- Job: hold a steel needle in the glass nose of a hand syringe.
- Datum: the flat nose face, 5.3 mm across. The needle, 0.5 mm thick, stands square to it on the axis and sticks out 50 mm; at least 48 mm must stay clean.
- The glass seat round it is 0.95 mm wide and 7 mm deep, opened to 1.3 mm at the mouth by a 90° countersink.
- A soft bush closes the bottom of the seat. It is 1.6 mm long as cut, and up to 2.2 mm once squeezed.
- Loads along the needle: 30 N outward, 5 N inward while piercing.
- Warms to 70 °C; rinsed, not soaked, in water, ethanol, acetone and hexane.
- Needed: 20,000 a year.

The gap is a blind ring only 0.225 mm wide, so whatever fills it must flow in and grip both steel and glass. A two-part epoxy does both. It goes on the nose as a drop and sinks to the bush while a vacuum draws the trapped air out; otherwise a bubble could take the place of bond.

With the bush at its longest, 4.8 mm of needle is bonded: π × 0.5 × 4.8 = 7.5 mm², or 4.0 MPa at 30 N. That is a modest shear for epoxy, to be proved by pull tests on warmed pieces.

The surplus fills the countersink and stands on the nose as a hollow fillet, 2.6 mm across and 0.8 mm high. It supports the needle where it leaves the glass and leaves 49.2 mm clean. It cures with the fillet upward so that it keeps its shape.

The part in build123d (millimetres):

```python
"""Needle cement."""

from build123d import *

NOSE_TO_ZERO = 7
SEAT_D, SEAT_MOUTH = 0.95, 1.3  # takes the needle's bush
NEEDLE_D = 0.5
BUSH_L = 1.6
NOSE_BEAD_D, NOSE_BEAD_H = 2.6, 0.8
NEEDLE_BOND_L = NOSE_TO_ZERO - BUSH_L
BEAD_LIP = 0.05  # where a bead runs out
shaft_d = NEEDLE_D
hole_d = SEAT_D
mouth_d = SEAT_MOUTH
depth = NEEDLE_BOND_L
bead_d = NOSE_BEAD_D
bead_h = NOSE_BEAD_H

shaft, hole, mouth, bead = shaft_d / 2, hole_d / 2, mouth_d / 2, bead_d / 2
with BuildPart() as fill:
    with BuildSketch(Plane.XZ):
        with BuildLine():
            Polyline((shaft + BEAD_LIP, bead_h), (shaft, bead_h), (shaft, -depth), (hole, -depth), (hole, 0), (bead, 0), (bead, BEAD_LIP))
            RadiusArc((bead, BEAD_LIP), (shaft + BEAD_LIP, bead_h), 3 * bead_h)
        make_face()
        if mouth > hole:
            Polygon((hole, 0), (hole, hole - mouth), (mouth, 0), align=None)
    revolve(axis=Axis.Z)

result = fill.part
```
